Needed 450,000 times a year: the cross member under the deck of a garment rack's wire shelf. It hangs below two 5 mm steel rims whose axes are 444.5 mm apart, is joined to both, and carries fourteen thin deck wires at a pitch of 28.8 mm, centred between the rims. With 50 kg spread on the shelf, the busiest one takes 97 N through those wires; the rack stands in dry rooms, and the shelf has a bright finish.

This is a plain beam, so the diameter is the whole question. Each end carries 48.5 N at 222 mm from the middle, and the seven deck wires on that side lie 101 mm out on average. The moment at mid-span is 48.5 x (222 - 101) = 5.9 N·m.

In 6 mm wire that gives 5,870 / 21.2 = 277 MPa, against 355 for S355. In 5 mm wire it would be 478 MPa, and the shelf would stay bent. I count nothing for the stiffness of the end welds.

The wire is straightened from coil and cut to 451 mm. That lets it pass each rim's axis by about 3 mm, so the two wires cross fully for resistance welding, yet the end stays near the rim's outer face. A 0.5 mm chamfer takes the burr off both ends, since hands reach them. Chrome follows after welding.

CAD program (CadQuery, mm):

```python
"""Cross rib."""

from math import radians, sin, tan
import cadquery as cq

SPAN_Y = 420
TAPER = 1.5  # degrees a side, sleeve and collar alike
SLEEVE_D, SLEEVE_SHOWS = 31, 6
SQUEEZE = 0.03  # of the sleeve's wall on post and collar, once it is wedged
COLLAR_WALL = 1.5
RIB_D = 6
DEBURR = 0.5  # chamfer on free wire ends
RIM_Z = 32.5
RIM_MITRE = 50
OVERHANG = 3.5  # of ribs, deck wires and hooks past the middle of the wire that they cross


def sleeve_r(z):
    return SLEEVE_D / 2 - z * tan(radians(TAPER))


def collar_r(z):
    return sleeve_r(z + SLEEVE_SHOWS) - SQUEEZE + COLLAR_WALL


def rim_offset(z):
    """How far an upper rim lies outside the line of the posts."""
    return collar_r(z) * sin(radians(RIM_MITRE))


RIM_Y = SPAN_Y / 2 + rim_offset(RIM_Z)
RIB_L = round(2 * (RIM_Y + OVERHANG))

result = (
    cq.Workplane("YZ")
    .workplane(offset=-RIB_L / 2)
    .circle(RIB_D / 2)
    .extrude(RIB_L)
    .edges("%CIRCLE")
    .chamfer(DEBURR)
)
```
